- Two of these carry a work table above a covered linear axis, one along each side. Two tables a machine, 1,200 pieces a year.
- Datum: the carriage's top face, its centreline and its middle along the travel.
- Carriage: 8 mm plate, 120 mm long, side faces 63.5 mm from the centreline. M4 threads in each side face at ±25 mm, 4 mm below the top.
- Table: underside 19 mm above the carriage. M5 screws come down through it at ±30 mm, 65.5 mm from the centreline.
- A fixed cover stands between the two, its sides 59 mm from the centreline. A fixed deck lies 11 mm below the carriage's top. Neither may be touched.
- Load: 5 kg of work and a 0.8 kg table, accelerated at 3 m/s². The table must sit level without adjustment.

Level is the real demand. If the riser hung on its two M4 screws alone, their clearance would set the table's height. So I mill a ledge 3 mm deep into the inner face, 9 mm above the foot, and the riser stands on the carriage's top with it. The screws only pull it sideways against the carriage.

The rest is a bar of 6061, 120 × 10 × 28 mm, as long as the carriage. Its inner face passes the cover with 1.5 mm to spare, and its foot clears the deck by 2 mm.

Below the ledge 7 mm of thickness is left. The M4 heads sink 4 mm into it, which leaves 3 mm under them. The top takes two M5 threads, 15 mm deep, for the table. The load is below 60 N for a pair, so stiffness needs nothing more.

Upright edges are rounded to 2 mm because hands load beside them. It is tumbled and anodised.

The model, in CadQuery:

```python
"""Riser.

The origin is the middle of its foot, 9 below the carriage's top and 65.5 from the carriage's centreline; +y points outward, z up.
Y_SEAT_Z, RISER_Z and TABLE_Z are heights over the bench; CARRIAGE_Z is the carriage's underside over Y_SEAT_Z.
"""

import cadquery as cq

CLEAR = {3: 3.4, 4: 4.5, 5: 5.5, 6: 6.6, 8: 9}
COUNTERBORE = {3: 6.5, 4: 7.5, 5: 9.5, 6: 11, 8: 14}
CARRIAGE_Z, CARRIAGE_T = 35, 8
Y_DRIVE_HALF = 60
Y_SEAT_Z = 103
RISER_L = 2 * Y_DRIVE_HALF
RISER_T = 10
RISER_Z = 137
RISER_SCREWS = 50
RISER_LEDGE = 3  # each riser stands on the carriage's top, which sets the table level
TABLE_T = 10
TABLE_Z = 175
TABLE_SCREWS = 60

RISER_SCREW_Z = Y_SEAT_Z + CARRIAGE_Z + CARRIAGE_T / 2

height = TABLE_Z - TABLE_T - RISER_Z
ledge = (
    cq.Workplane("XY", origin=(0, -RISER_T / 2, 0))
    .box(RISER_L, RISER_LEDGE, RISER_SCREW_Z + CARRIAGE_T / 2 - RISER_Z, centered=(True, False, False))
)
riser = (
    cq.Workplane("XY")
    .box(RISER_L, RISER_T, height, centered=(True, True, False))
    .edges("|Z")
    .fillet(2)
    .cut(ledge)
    .faces(">Y")
    .workplane(origin=(0, 0, RISER_SCREW_Z - RISER_Z))
    .rarray(RISER_SCREWS, 1, 2, 1)
    .cboreHole(CLEAR[4], COUNTERBORE[4], 4)
    .faces(">Z")
    .workplane(origin=(0, 0, 0))
    .rarray(TABLE_SCREWS, 1, 2, 1)
    .hole(5, 15)
)

result = riser
```
